This is the part that touches the work in a hand-pumped garage press: a plain, flat-ended punch that hangs under the moving carriage and pushes bearings, bushes and pins. It transmits the press's full 196 kN, straight down.

Take the carriage's top face and the jack's axis as datum. The tip must be 118 mm below that face. The upper end goes into a boss with a 34 mm H7 socket. The socket's floor is 20.5 mm below the datum, its mouth 35.5 mm. The floor has a 5 mm air hole in its centre and is S355, which yields at 355 MPa, so watch the pressure on it. The punch must stay in the socket without a screw and stand square.

It will be knocked about in damp rooms. Plan for 3,000 a year, one per press.

The nose is a round bar with a thicker root, 97.5 mm long, turned and faced square at both ends.

The stem is 28 mm in diameter and carries 196,000 / 616 mm² = 318 MPa. A 1 mm chamfer keeps the tip's edge from chipping and leaves a face 26 mm across, which sees 369 MPa. That would already flatten S355. Quenched and tempered 42CrMo4 yields at 750 MPa, twice the load.

The root widens to 34.04 mm to spare the softer socket floor. Its end face is 33 mm across and bears 234 MPa there. A straight 28 mm end would give about 330 MPa, close to the floor's yield. The root is 0.04 mm larger than the socket, so the press fit alone holds it.

It is 16 mm long and the socket 15 deep, so its end seats on the floor before the flare meets the mouth. The nose is powder-coated, its root masked.

The part in build123d (millimetres):

```python
"""Press nose. Its tip lies on z = 0; the wider root spreads the force over the socket's floor."""

from build123d import *

CARRIAGE_T = 2.5
NOSE_D, NOSE_REACH, NOSE_CHAMFER = 28, 118, 1
NOSE_ROOT_D, NOSE_ROOT_L, NOSE_FLARE_L, NOSE_FIT = 34, 16, 8, 0.04  # H7/s6
BOSS_FLOOR = 18
NOSE_L = NOSE_REACH - CARRIAGE_T - BOSS_FLOOR


def half_section(*outline):
    """The half section of a round piece, corner by corner: radius, z and, if the corner is rounded, its fillet."""
    with BuildSketch(Plane.XZ) as section:
        Polygon(*(corner[:2] for corner in outline), align=None)
        for r, z, size in (corner for corner in outline if len(corner) == 3):
            fillet(section.vertices().sort_by_distance((r, z))[0], size)
    return section.sketch


stem, root, flare = NOSE_D / 2, (NOSE_ROOT_D + NOSE_FIT) / 2, NOSE_L - NOSE_ROOT_L
with BuildPart() as nose:
    revolve(half_section((0, 0), (stem - NOSE_CHAMFER, 0), (stem, NOSE_CHAMFER), (stem, flare - NOSE_FLARE_L, NOSE_FLARE_L), (root, flare),
                         (root, NOSE_L - 1.5), (root - 0.5, NOSE_L), (0, NOSE_L)), Axis.Z)

result = nose.part
```
